- Takes four 1.8 mm leads out through a motor cap's side wall, grips them and keeps dust out.
- Datum: motor axis and the stator face that closes the opening.
- Opening: 12.5 mm wide at the stator face, 10 mm high, flanks closing by 3° each, top corners R0.8.
- Wall: inside at 26.7 mm from the axis, leaning inward by 3°; outside at 28.35 mm, leaning inward by 1.5°. The stator's side is at 28.2 mm.
- Leads: 2.4 mm apart, centres 8.2 mm above the stator face. They are soldered to a board whose edge is 25.3 mm from the axis, and must stay level with it.
- An insulator rim reaches 25.68 mm from the axis, up to 2.9 mm high.
- Nothing may pass 32.5 mm from the axis.
- Oily workshop dust; 100,000 a year.

Sealing and grip both call for squeeze, so this is moulded NBR, which also stands oil. The body is 13.9 mm wide for a 12.5 mm opening and wedges in by 0.7 mm a side. Its height equals the opening's 10 mm. Squeezed only sideways, it keeps the lead holes level with the board.

Four 1.5 mm holes grip the 1.8 mm leads, with 0.9 mm of rubber between them.

A 0.9 mm flange covers the opening outside and overlaps it by 1.3 mm. It starts where the wall's outer face meets the stator, so it clears the stator's side by 0.15 mm. Higher up the wall leans away from it, by 0.3 mm at the flange's top edge, so the squeezed body makes the seal, not the flange. Inside, a lip 15.1 mm wide and 3 mm high hooks behind the wall and stops the grommet from pulling out. The lip begins 25.75 mm from the axis, just 0.07 mm clear of the insulator rim. It is soft enough to strip from the mould's core.

CAD program (CadQuery, mm):

```python
"""Grommet. It is squeezed from the sides only, so its holes stay level with the leads on the board."""

from math import radians, tan
import cadquery as cq

FRAME = 56.4
CAP_PROUD = 0.15  # the caps stand out this much from the stack at the seams
CORE_DRAFT = 3
RECESS = 26.7
CAST_R = 0.8
NOTCH_W, NOTCH_H = 12.5, 10
EDGE_R = 0.5
REAR_LIP_H = 6.5
BOARD_T = 0.8
LEAD_D = 1.8
LEAD_PITCH = 2.4
GROMMET_IN, GROMMET_LIP, GROMMET_FLANGE, GROMMET_LIP_IN, GROMMET_LIP_H = 26.3, 1.3, 0.9, 25.75, 3
GROMMET_HOLE, GROMMET_SQUEEZE = 1.5, 1.4  # it grips each lead, and is wider than its notch, which wedges it
CAP_SIDE = FRAME + 2 * CAP_PROUD
BOARD_Z = REAR_LIP_H
LEAD_Z = BOARD_Z + BOARD_T + LEAD_D / 2


def run(height, angle):
    """How far a drafted wall moves over its height."""
    return height * tan(radians(angle))


def notch_outline(width):
    """The notch for the grommet, seen along X."""
    mouth, top = width / 2, width / 2 - run(NOTCH_H, CORE_DRAFT)
    return (
        cq.Sketch()
        .polygon([(-mouth, 0), (mouth, 0), (top, NOTCH_H), (-top, NOTCH_H), (-mouth, 0)])
        .vertices(">Y")
        .fillet(CAST_R)
    )


notch, wall_in, wall_out = notch_outline(NOTCH_W + GROMMET_SQUEEZE), RECESS - run(GROMMET_LIP_H, CORE_DRAFT), CAP_SIDE / 2
width = NOTCH_W + 2 * GROMMET_LIP

plug = cq.Workplane("YZ", origin=(GROMMET_IN, 0, 0)).placeSketch(notch).extrude(wall_out - GROMMET_IN)

# lip behind the wall
lip = (
    cq.Workplane("YZ", origin=(GROMMET_LIP_IN, 0, GROMMET_LIP_H / 2))
    .rect(width, GROMMET_LIP_H)
    .extrude(wall_in - GROMMET_LIP_IN)
    .edges("|X")
    .fillet(EDGE_R)
)

# flange over the notch
flange = (
    cq.Workplane("YZ", origin=(wall_out, 0, NOTCH_H / 2))
    .rect(width, NOTCH_H + 2 * GROMMET_LIP)
    .extrude(GROMMET_FLANGE)
    .edges("|X")
    .fillet(GROMMET_LIP)
    .faces(">X")
    .edges()
    .fillet(EDGE_R)
)

result = (
    plug.union(lip)
    .union(flange)
    .faces(">X")
    .workplane(origin=(0, 0, LEAD_Z))
    .rarray(LEAD_PITCH, 1, 4, 1)
    .hole(GROMMET_HOLE)
)
```
